- Carries the control electronics of a driverless pallet truck, under its hood. Positions: x across, y along (nose negative), z from the floor.
- It stands on a steel plate at z 327, with M6 threads at y -266 and x -330, -205, -130.
- A stay from the wall behind ends at y -240, x -178, z 578, with an M6 thread.
- Units on its nose side, 1.7 kg in all, with M4 screws at (x, z): computer -332/-192 by 466/574; safety controller (-173, 449), (-117, 561); network switch (-165, 348), (-115, 436).
- A circuit board on six M3 stand-offs: x -337, -262, -187 by z 353, 443.
- Room: x -375 to -85, up to z 620.
- Driving vibration; dry. 300 a year.

All the units face the nose and the plate below offers a row of threads, so an L of sheet is enough: an upright face with a foot. It is S235, 4 thick, laser-cut and folded once.

That thickness gives the M4 screws one diameter of thread, so nobody has to hold nuts behind it. The stand-offs are clinched into holes of 4.2.

The foot is 36 deep and points to the nose, where its three screws can be reached before the units go on. An upright 265 high would shake if held at its foot alone, so the stay takes it 14 below its top edge.

It is 250 wide, from x -355 to -105. That leaves 20 at each side for cables. Zinc plating keeps it from rusting.

The part in build123d (millimetres):

```python
"""Electrical panel."""

from build123d import *

DECK_Z = 307
DECK_T = 20
DECK_TOP = DECK_Z + DECK_T
PANEL_Y, PANEL_X, PANEL_TOP, PANEL_T, PANEL_FOOT = -240, (-355, -105), 592, 4, 36
PANEL_FEET, PANEL_STAY = [(x, PANEL_Y - 26) for x in (-330, -205, -130)], (-178, 578)
BOARD_AT = (-262, 398)
BOARD_SIZE = (160, 100)
BOARD_HOLES = [(x * (BOARD_SIZE[0] / 2 - 5), y * (BOARD_SIZE[1] / 2 - 5)) for x in (-1, 0, 1) for y in (-1, 1)]
UNITS = {
    "Traction drive": ("wall", (-315, 480), 110, 160, 46, (3, 0, 4)),
    "Steering drive": ("wall", (-222, 480), 66, 140, 38, (2, 1, 4)),
    "Main contactor": ("wall", (-42, 470), 64, 70, 42, (1, 1, 2)),
    "Main fuse": ("wall", (38, 480), 34, 80, 34, (1, 1, 0)),
    "Control fuse": ("wall", (73, 520), 32, 44, 28, (1, 1, 1)),
    "Bus block": ("wall", (-42, 560), 110, 30, 42, (3, 1, 3)),
    "Precharge relay": ("wall", (69, 614), 44, 24, 30, (0, 0, 3)),
    "Navigation computer": ("panel", (-262, 520), 150, 96, 44, (0, 0, 8)),
    "Safety controller": ("panel", (-145, 505), 66, 100, 60, (4, 0, 12)),
    "Radio switch": ("panel", (-140, 392), 60, 76, 28, (0, 0, 8)),
    "Converter": ("deck", (-105, -354), 105, 40, 32, (0, 0, 7)),
    "Fused terminals": ("deck", (-253, -322), 96, 24, 30, (0, 0, 6)),
    "Inertial sensor": ("deck", (85, -358), 34, 26, 16, (0, 0, 1)),
}
CLEARANCE = {3: 3.4, 4: 4.5, 5: 5.5, 6: 6.6, 8: 9, 10: 11, 12: 13.5}
X, Y, Z = Vector(1, 0, 0), Vector(0, 1, 0), Vector(0, 0, 1)
SIDES = (-1, 1)
CUT = Mode.SUBTRACT


def polygon(corners):
    """A face through corners (u, v); a third number rounds the corner."""
    with BuildSketch(mode=Mode.PRIVATE) as sketch:
        Polygon(*[c[:2] for c in corners], align=None)
        for corner in corners:
            if len(corner) > 2 and corner[2]:
                fillet(sketch.vertices().sort_by_distance(corner[:2])[0], corner[2])
    return sketch.sketch.face()


def inset(line, wall):
    """The points of a line, moved to its left by wall."""
    points = [Vector(*p[:2]) for p in line]
    ways = [(b - a).normalized() for a, b in zip(points, points[1:])]
    normals = [Vector(-w.Y, w.X) for w in (ways[0], *ways, ways[-1])]
    return [p + (m + n) * (wall / (1 + m.dot(n))) for p, m, n in zip(points, normals, normals[1:])]


def folded(line, t, r=None):
    """The section of a sheet that lies on the left of line; r is the inside radius, unless a corner gives the line's own."""
    near, far = [], []
    for k, (p, q) in enumerate(zip(line, inset(line, t))):
        own = other = 0
        if 0 < k < len(line) - 1:
            a, b, c = (Vector(*v[:2]) for v in line[k - 1 : k + 2])
            left = (b - a).cross(c - b).Z > 0
            own = p[2] if len(p) > 2 else (r or t) + t * left
            other = own - t if left else own + t
        near.append((*p[:2], own))
        far.append((q.X, q.Y, other))
    return polygon(near + far[::-1])


def drill(points, way, d, depth):
    add([Solid.make_cylinder(d / 2, depth, Plane(p, z_dir=way)) for p in points], mode=CUT)


def unit_ears(name):
    """The screw holes of a cased unit, about its own middle."""
    w, h = UNITS[name][2:4]
    return [(x * (w / 2 - 5), y * (h / 2 + 6)) for x in SIDES for y in SIDES if w > 80 or x == y]


def unit_holes(carrier):
    return [(at[0] + x, at[1] + y) for name, (on, at, *_) in UNITS.items() if on == carrier for x, y in unit_ears(name)]


with BuildPart() as panel:
    extrude(Plane.YZ.offset(PANEL_X[0]) * folded([(PANEL_Y - PANEL_FOOT, DECK_TOP), (PANEL_Y, DECK_TOP), (PANEL_Y, PANEL_TOP)], PANEL_T, 5), PANEL_X[1] - PANEL_X[0], dir=X)
    drill([(x, y, DECK_TOP) for x, y in PANEL_FEET], Z, CLEARANCE[6], PANEL_T)
    for points, d in ((unit_holes("panel"), 4), ([(BOARD_AT[0] + x, BOARD_AT[1] + z) for x, z in BOARD_HOLES], 4.2), ([PANEL_STAY], CLEARANCE[6])):
        drill([(x, PANEL_Y, z) for x, z in points], -Y, d, PANEL_T)

result = panel.part
```
